The front right arm of a folding quadcopter is a channel open below. This piece closes it and stands the aircraft on the floor.

Datum: hinge axis at the arm's top; u along the beam, v forward, z up.

- Channel: 7.8 mm clear, centred on v = 5; lower edge z = −6 to u = 14, sloping to −9 at u = 20.
- An inner rib thickens the rear flank to 2.4 mm up to u = 15 and tapers out at u = 20.
- Arm bosses, cored for 1.4 mm tapping screws, end at z = −6.3, at (36, 5) and (70, 5).
- Motor cup: 18.8 mm across, centred at (85.5, 5), rim z = −9, floor underside z = −4.6. Motor threads M1.6 are reached through it at (83, 0.7) and (83, 9.3); a screw head hangs at (90.5, 5).
- Wires run above z = −6.5, and above −4.5 up to u = 59. The inner rib reaches the arm's lower edge; the other ribs in the arm's root end at z = −4.7.
- Floor: z = −39.9. Landing: 8 N upward at u = 89.5.
- Motor cooling air must escape.
- 200,000 a year.

Lid and leg have the same neighbour, so I make them one ABS moulding that opens straight down.

The lid is a 1.2 mm strip set into the channel with 0.1 mm of gap, cut back round the inner rib. Its screws sit in wells: two on the arm's bosses, and two that reach through the cup into the motor's own threads. These last two clamp the leg close to the landing load.

The leg is 30.9 mm long. It tapers from about 9.6 mm square at the root to 5.3 mm at the tip, and is hollow to keep the walls even and the weight down. The root bears on the cup's rim, so the 8 N goes into the arm by contact and not through the screws. Six slots, 4 × 1.2 mm, between the two beam screws let out the motor's air.

The part in FreeCAD (millimetres):

```python
"""Front right arm cover."""

import math
import FreeCAD as App
import Part
from FreeCAD import Vector

WALL, DRAFT, SEAM = 1.2, 1.0, 0.1
CLEAR_D = 1.7
WELL_D = 3.0
FRONT = dict(hinge=(34.5, -23.5, 38.4), length=85.5, ramp=(14, 20))
ARM_W, ARM_H, ARM_OFFSET, ROOT_H, KNEE = 11, 9, 5, 6, 10
FLANK_T, GUSSET_T, GUSSET_END = 1.6, 2.4, 20  # the inner flank is thicker from the hub to past the knee
GROUND_Z = -1.5  # tips of the legs in the airframe's coordinates; on these and its rear feet it stands 2 degrees nose up
RING_R = 6
CUP_D = 18.8
SEAT_Z = -3.4
COVER_SCREWS, COVER_VENTS = (36, 70), (47, 53, 59)
MOTOR_PCD = 10
MOTOR_HOLES = (0, 120, 240)
FLAT = App.Placement()
ALONG_Y = App.Placement(Vector(0, 0, 0), App.Rotation(Vector(1, 0, 0), 90))  # outlines in (x, z), stacked along -y
DOWN = Vector(0, 0, -1)


def tan(degrees):
    return math.tan(math.radians(degrees))


def polar(r, degrees):
    return r * math.cos(math.radians(degrees)), r * math.sin(math.radians(degrees))


def rect(x0, x1, y0, y1, r=0):
    return [(x0, y0, r), (x1, y0, r), (x1, y1, r), (x0, y1, r)]


def inset(corners, by):
    """The outline moved inward; a corner is (x, y) or (x, y, radius)."""
    spots = [Vector(c[0], c[1], 0) for c in corners]
    turn = math.copysign(1, sum(a.cross(b).z for a, b in zip(spots, spots[1:] + spots[:1])))
    moved = []
    for k, c in enumerate(corners):
        a = (spots[k] - spots[k - 1]).normalize()
        b = (spots[(k + 1) % len(spots)] - spots[k]).normalize()
        p = spots[k] + Vector(-a.y - b.y, a.x + b.x, 0) * (turn * by / (1 + a.dot(b)))
        r = c[2] if len(c) > 2 else 0
        moved.append((p.x, p.y, r and max(r - by * math.copysign(1, turn * a.cross(b).z), 0.2)))
    return moved


def outline(corners, z=0, at=FLAT):
    """A closed wire of straights and round corners."""
    spots, runs = [Vector(c[0], c[1], z) for c in corners], []
    for k, c in enumerate(corners):
        p, r = spots[k], c[2] if len(c) > 2 else 0
        run = [p]
        if r:
            a = (spots[k - 1] - p).normalize()
            b = (spots[(k + 1) % len(spots)] - p).normalize()
            half = a.getAngle(b) / 2
            run = [p + a * (r / math.tan(half)),
                   p + (a + b).normalize() * (r / math.sin(half) - r),
                   p + b * (r / math.tan(half))]
        runs.append([at.multVec(q) for q in run])
    edges = []
    for run, following in zip(runs, runs[1:] + runs[:1]):
        if len(run) == 3:
            edges.append(Part.Arc(*run).toShape())
        edges.append(Part.LineSegment(run[-1], following[0]).toShape())
    return Part.Wire(edges)


def stack(levels, at=FLAT):
    """A solid through (height, corners) levels."""
    return Part.makeLoft([outline(corners, z, at) for z, corners in levels], True, True)


def prism(corners, z0, z1, draft=0, at=FLAT):
    """The outline at z0, narrowing toward z1 by the draft."""
    if not draft:
        return Part.Face(outline(corners, z0, at)).extrude(at.Rotation.multVec(Vector(0, 0, z1 - z0)))
    return stack([(z0, corners), (z1, inset(corners, abs(z1 - z0) * tan(draft)))], at)


def peg(start, way, d, length, draft=0):
    """A round boss or hole of diameter d at its start, narrowing by the draft."""
    if draft:
        return Part.makeCone(d / 2, d / 2 - length * tan(draft), length, Vector(*start), way)
    return Part.makeCylinder(d / 2, length, Vector(*start), way)


def slot(x, y, z, length, width, height):
    """A round-ended slot along x, centred on (x, y)."""
    r = width / 2
    x0, x1 = x - length / 2 + r, x + length / 2 - r
    a, b = Vector(x0, y - r, z), Vector(x1, y - r, z)
    c, d = Vector(x1, y + r, z), Vector(x0, y + r, z)
    wire = Part.Wire([
        Part.LineSegment(a, b).toShape(),
        Part.Arc(b, Vector(x1 + r, y, z), c).toShape(),
        Part.LineSegment(c, d).toShape(),
        Part.Arc(d, Vector(x0 - r, y, z), a).toShape(),
    ])
    return Part.Face(wire).extrude(Vector(0, 0, height))


def neck(length):
    """Plan of the beam and its cranked root, whose straight sides end inside the ring."""
    near, far = ARM_OFFSET - ARM_W / 2, ARM_OFFSET + ARM_W / 2
    return [(*polar(RING_R - 0.1, -62), 0), (KNEE, near, 5), (length, near, 0), (length, far, 0),
            (KNEE - 1, far, 5), (*polar(RING_R - 0.1, 113), 0)]


def underside(arm, lift=0):
    """All that lies below the arm's lower edge."""
    u0, u1 = arm["ramp"]
    shift = lift * 0.25
    return prism([(-20, lift - ROOT_H), (u0 + shift, lift - ROOT_H), (u1 + shift, lift - ARM_H),
                  (120, lift - ARM_H), (120, -60), (-20, -60)], -30, 40, at=ALONG_Y)


def motor_at(arm, z=0):
    return (arm["length"], ARM_OFFSET, z)


def arm_form(arm, wall):
    """Beam and motor cup, reaching below the lower edge."""
    low, top = -ARM_H - 0.5 - wall, SEAT_Z - wall
    plan = inset(neck(arm["length"]), wall + FLANK_T - WALL - (-ROOT_H - low) * tan(DRAFT))
    cup = peg(motor_at(arm, top), DOWN, CUP_D - 2 * wall - 2 * (top + ARM_H) * tan(DRAFT), top - low, -DRAFT)
    return prism(plan, low, 2, DRAFT).fuse(cup).removeSplitter()


def cover_well_z():
    return -ARM_H + 2.7


def root_web():
    """Plan of the arm's inner rib, from the hinge to its end on the rear flank; the strip is cut back round it."""
    near = ARM_OFFSET - ARM_W / 2
    flank, gusset = near + FLANK_T - 0.1, near + GUSSET_T
    return [(0, 0), polar(5.4, 243), polar(5.6, 275), polar(5.6, 305), (GUSSET_END, near), (GUSSET_END, flank),
            (KNEE + 5, gusset, 10), (KNEE, gusset, 6), (5.2, 0.8, 1), (5, 2.5), (2.6, 1.9)]


def leg(arm, wall=0):
    """The tapered leg under a front motor. Its root bears on the rim of the cup."""
    u, v, _ = motor_at(arm)
    floor = GROUND_Z - arm["hinge"][2]
    root = rect(u - 0.6, u + 9, v - 4.4, v + 5.3, 4)
    tip = rect(u + 0.9, u + 6.1, v - 1.1, v + 4.3, 1.9)
    return stack([(floor + wall, inset(tip, wall or 0.5)), (floor + wall + 0.6, inset(tip, wall)),
                  (2 * wall - ARM_H, inset(root, 1.4 * wall))])


def cover_screws(arm):
    """Where each screw clamps the cover to the arm, with its well and hole: two along the beam, and two of the motor's."""
    u, v, _ = motor_at(arm)
    legs = [((u + x, v + y, SEAT_Z - WALL), 3.5, 1.8) for x, y in (polar(MOTOR_PCD / 2, a) for a in MOTOR_HOLES[1:])]
    return [((x, ARM_OFFSET, cover_well_z()), WELL_D, CLEAR_D) for x in COVER_SCREWS] + legs


def cover_wells(arm):
    return [peg((x, y, z - WALL), DOWN, d, ARM_H, -DRAFT) for (x, y, z), d, _ in cover_screws(arm)]


def arm_cover(arm):
    """Strip that closes the channel, with its screw wells, vents and the leg."""
    part = arm_form(arm, WALL + SEAM).common(underside(arm, WALL))
    part = part.cut([underside(arm), prism(rect(-10, KNEE - 2, -10, 15), -20, 0)])
    part = part.cut(prism(inset(root_web(), -SEAM), -ARM_H - 0.1, 0, -0.6))
    part = part.fuse([peg(p, DOWN, d + 2.2, p[2] + ARM_H - 0.7, -DRAFT) for p, d, _ in cover_screws(arm)])
    part = part.fuse(leg(arm)).removeSplitter()
    part = part.cut(cover_wells(arm) + [leg(arm, WALL)])
    part = part.cut([peg(p, DOWN, hole, 2) for p, _, hole in cover_screws(arm)])
    # Outlets for the motor's cooling air
    part = part.cut([slot(u, ARM_OFFSET + v, -ARM_H, 4, 1.2, WALL) for u in COVER_VENTS for v in (-1.5, 1.5)])
    return part.removeSplitter()


result = arm_cover(FRONT)
Part.show(result)
```
